On a vibrating rail, LEDs lie side by side with their leads in a shallow channel. This part must stop the leads from climbing over each other.

- Datum: the rail's centre line and the middle of its fixing screws. The rail is 48 mm wide.
- The leads are 0.5 mm thick, and their tops lie 0.3 mm below the rail's top face. Their tips are 14.5 mm in front of the line.
- The lenses start 12 mm behind the line and stand 0.45 mm above the rail, so they must stay free.
- LEDs enter at the outboard end, about 144 mm out at the front of the rail, and some may arrive with their leads raised, the tops up to 0.5 mm above the rail's top face.
- M3 screws go down through it into threads below, 20.5 mm in front of the line: 45 mm inboard, and 45 and 133 mm outboard.
- A fixed bed begins 73 mm inboard and must not be touched.
- It shakes with the rail, 0.1 mm each way at 100 Hz. We need 20 a year.

A flat plate on the rail's top face is enough: it leaves 0.3 mm over leads that are 0.5 mm thick, so one can't ride over the next. It is laser-cut from 3 mm 304 and needs no bending.

The rear edge stops 1.5 mm short of the lenses, so they pass beside it. The plate runs 215 mm, from 72 mm inboard, 1 mm short of the bed, to 143 mm outboard.

The entry needs most care. A square end would meet a raised LED along its whole length at once. This end slants from 143 mm at the lead tips back to 124 mm near the lenses, so it meets the tips first. The slant alone can't press them down: with a square lower edge, a lead raised more than 0.3 mm would run against the upright end and jam the row. So the slanted end has a smooth bevel along its underside, 1 mm high and 4 mm long, milled or filed after cutting; this takes in leads that stand up to 0.5 mm above the rail, with 0.5 mm to spare.

Three clearance holes along the front take the screws. The front edge overhangs the rail by 1.5 mm.

The part in build123d (millimetres):

```python
"""Left rail cover."""

import math
from collections import namedtuple
from functools import cache
from build123d import *

LEFT, RIGHT = -1, 1  # hand of a station; a right-hand bowl feeds anticlockwise
Z = Vector(0, 0, 1)
CLEARANCE = {3: 3.4, 4: 4.5, 5: 5.5, 6: 6.6, 8: 9, 12: 13.5}
COUNTERBORE = {3: 6.5, 4: 8, 5: 10, 6: 11, 8: 15}
Stand = namedtuple("Stand", "frame top height rail_z")
SMALL_STAND, LARGE_STAND = Stand(320, 348, 772, 166), Stand(436, 494, 790, 143)
Drive = namedtuple("Drive", "mount mount_r flange spigot room disc pad leaf centres leaves leaf_r lug bolt magnet post armature gap screw cover_screw twist")  # twist: degrees each way, at most
SMALL_DRIVE = Drive(mount=(20, 15, 4), mount_r=60, flange=(170, 12), spigot=(156, 9), room=87, disc=(150, 9), pad=(72, 6), leaf=(87, 20, 1), centres=67, leaves=3, leaf_r=57, lug=26, bolt=8,
                    magnet=1, post=(14, 20), armature=(60, 26, 10), gap=0.4, screw=4, cover_screw=3, twist=0.15)
LARGE_DRIVE = Drive(mount=(40, 42, 8), mount_r=125, flange=(316, 38), spigot=(294, 12), room=197, disc=(286, 16), pad=(144, 8), leaf=(150, 35, 3), centres=130, leaves=3, leaf_r=114, lug=36, bolt=12,
                    magnet=2, post=(28, 72), armature=(120, 52, 16), gap=1, screw=8, cover_screw=4, twist=0.34)
Feeder = namedtuple("Feeder", "drive stand hand at turn seam cable")  # seam, cable: angles from the first spring pack
FEEDERS = {"Left": Feeder(SMALL_DRIVE, SMALL_STAND, LEFT, (-615, 100), -90, 180, 86),
           "Right": Feeder(SMALL_DRIVE, SMALL_STAND, RIGHT, (622, 100), -100, 180, -34),
           "Large": Feeder(LARGE_DRIVE, LARGE_STAND, LEFT, (990, 520), -45, 0, 165)}
SMALL_OUTLET_L = 185
LED_OFFSET = 5
NESTS = {LEFT: -90, RIGHT: 60}
INSERTERS = {hand: NESTS[hand] + hand * LED_OFFSET for hand in NESTS}
BED_X = (-13, 112)
LEAD_CHANNEL = (-15, 12)
LENS_GROOVE = (12, 17)
LEAD_IN = (6, 1.1)
RISER_X = (113, 257)
RAIL_SCREWS_X = (-45, 45)
LED_RAIL_W = 48
LED_RAIL_SCREWS_Y = (-20.5, 20.5)
RAIL_COVER_T = 3
RAIL_COVER_EDGE = LENS_GROOVE[0] - 1.5
RAIL_COVER_BEVEL = (4, 1)  # long, high; under the slanted end, milled or filed smooth after cutting


def mid(span):
    return (span[0] + span[1]) / 2


def facing(at, way, x_way=None):
    """A place with its z along way."""
    return Plane(origin=Vector(at), x_dir=x_way, z_dir=way).location


def outline(corners):
    """A face through corners (u, v) or (u, v, radius)."""
    edges, ends = [], []
    for before, corner, after in zip(corners[-1:] + corners[:-1], corners, corners[1:] + corners[:1]):
        p = Vector(corner[:2])
        if len(corner) == 2 or not corner[2]:
            ends.append((p, p))
            continue
        a, b = (Vector(before[:2]) - p).normalized(), (Vector(after[:2]) - p).normalized()
        half = math.radians(a.get_angle(b)) / 2
        run, crown = corner[2] / math.tan(half), corner[2] / math.sin(half) - corner[2]
        ends.append((p + a * run, p + b * run))
        edges.append(Edge.make_three_point_arc(p + a * run, p + (a + b).normalized() * crown, p + b * run))
    edges += [Edge.make_line(a[1], b[0]) for a, b in zip(ends, ends[1:] + ends[:1]) if (a[1] - b[0]).length > 1e-6]
    return Face(Wire(edges))


def prism(plane, corners, span, mode=Mode.ADD):
    """An outline on Plane.XY, XZ or YZ, drawn out over span of the third axis."""
    way = Vector(*map(abs, plane.z_dir))
    extrude(Pos(way * span[0]) * (plane * outline(corners)), span[1] - span[0], dir=way, mode=mode)


def rods(d, points, way, length, mode=Mode.ADD):
    with Locations(*[facing(p, way) for p in points]):
        Cylinder(d / 2, length, align=(Align.CENTER, Align.CENTER, Align.MIN), mode=mode)


def drill(d, points, way, depth):
    rods(d, points, way, depth, Mode.SUBTRACT)


def clear(m, points, way, depth, sunk=0):
    """Holes for screws, counterbored if sunk."""
    drill(CLEARANCE[m], points, way, depth)
    if sunk:
        drill(COUNTERBORE[m], points, way, sunk)


def handed(part, hand):
    """A right-hand piece, or its mirror image."""
    with BuildPart() as p:
        add(part)
        if hand == LEFT:
            mirror(about=Plane.YZ, mode=Mode.REPLACE)
    return p.part


def led_rail_span(hand):
    """From the bed to the bowl's outlet, 1 short of each, about the middle of the rail's fixing screws: at its front edge and at its rear edge."""
    bowl = abs(FEEDERS["Left" if hand == LEFT else "Right"].at[0])
    return (BED_X[1] + 1 - mid(RISER_X), bowl - SMALL_OUTLET_L - 1 - abs(INSERTERS[hand]) - mid(RISER_X))


def led_rail_screws(hand, z):
    """Two at the rear and two at the front go through into the vibrator; the front ones and the last hold the cover."""
    front, rear = LED_RAIL_SCREWS_Y
    return [(x, y, z) for y in (rear, front) for x in RAIL_SCREWS_X] + [(led_rail_span(hand)[1] - 16, front, z)]


def rail_cover(hand):
    """It covers the leads only, as the lenses stand higher; its slanted end meets their tips first, and the bevel under it presses them down."""
    (inner, outer), front = led_rail_span(hand), -LED_RAIL_W / 2 - 1.5
    tip, heel, (long, high) = (outer - LEAD_IN[0], LEAD_CHANNEL[0]), (outer - 25, RAIL_COVER_EDGE), RAIL_COVER_BEVEL
    slant = Vector(heel) - Vector(tip)
    along = slant.normalized()
    with BuildPart() as p:
        prism(Plane.XY, [(inner, front), (tip[0], front), tip, heel, (inner, RAIL_COVER_EDGE)], (0, RAIL_COVER_T))
        with Locations(facing(Vector(tip) + slant / 2 + Z * high, Z.cross(along) * high + Z * long, along)):  # the bevel is the top of this box
            Box(2 * slant.length, 4 * long, 2 * high, align=(Align.CENTER, Align.CENTER, Align.MAX), mode=Mode.SUBTRACT)
        clear(3, led_rail_screws(hand, 0)[2:], Z, RAIL_COVER_T)
    return handed(p.part, hand)


@cache
def make_left_rail_cover():
    return rail_cover(LEFT)


result = make_left_rail_cover()
```
